Please design the plate that carries an acoustic transponder in the flooded tail of a deep-sea sonar vehicle. One is needed.

The plate is welded across the aft end of an 80 mm square aluminium beam that runs fore and aft. Take the beam's axis as the datum. The transponder stands upright behind the plate, its axis 53 mm from the aft face, in two plastic clamps. These are 150 mm wide and 30 mm high, centred 100 and 240 mm below the datum. Two M10 screws hold each clamp from astern, 58 mm to each side of the middle.

The transponder weighs 18 kg, its thick head stands 200 to 460 mm above the datum, and the vehicle swings 12° fore and aft while it hangs from the ship. The clamps come off at sea, with no room for a spanner ahead of the plate.

Strength hardly matters here: 18 kg at 53 mm is a moment of about 9 N m, and a lean of 12° adds a push of 37 N. Even if that acts at the middle of the head, 500 mm above the middle of the clamps, it adds only 18 N m, and the two together bend the 160 x 12 mm section with about 7 MPa. What counts is a flat seat, good threads and a sound weld.

I cut the plate by laser from 12 mm aluminium 5052-H32, which welds to the beam. The four M10 holes are tapped right through, so the clamps come off from astern alone. The 12 mm thickness gives the threads 1.2 diameters of hold.

The plate is 160 mm wide, 5 mm more than the clamps on each side. It starts 50 mm above the beam's axis, which leaves a 10 mm ledge over the beam for the weld. It ends 270 mm below the axis, 15 mm under the lower clamp. That makes it 320 mm high. The corners are rounded to 20 mm, so that they don't catch hands or leads.

The model, in CadQuery:

```python
"""Stern plate. x runs to port and y up from the vehicle's axis, which lies 440 below the beam's; the aft face is z = 0, and the beam meets the face at z = 12."""

import cadquery as cq

SIDES = (1, -1)  # port, starboard
PLATE = 12  # thickness
BEAM = 80
BEAM_Z = 440
LARGE_CLAMP_WIDTH = 150
LARGE_CLAMP_PITCH = 116
LARGE_CLAMP_SCREW = 10
CLAMP_T = 30
TRANSPONDER_CLAMPS = (200, 340)

STERN_HOLES = [(s * LARGE_CLAMP_PITCH / 2, z) for z in TRANSPONDER_CLAMPS for s in SIDES]

low, high = TRANSPONDER_CLAMPS[0] - CLAMP_T, BEAM_Z + BEAM / 2 + 10
plate = (
    cq.Workplane("XY")
    .center(0, (low + high) / 2)
    .rect(LARGE_CLAMP_WIDTH + 10, high - low)
    .extrude(PLATE)
    .edges("|Z")
    .fillet(20)
)
holes = cq.Workplane("XY").pushPoints(STERN_HOLES).circle(LARGE_CLAMP_SCREW / 2).extrude(PLATE)

result = plate.cut(holes)
```
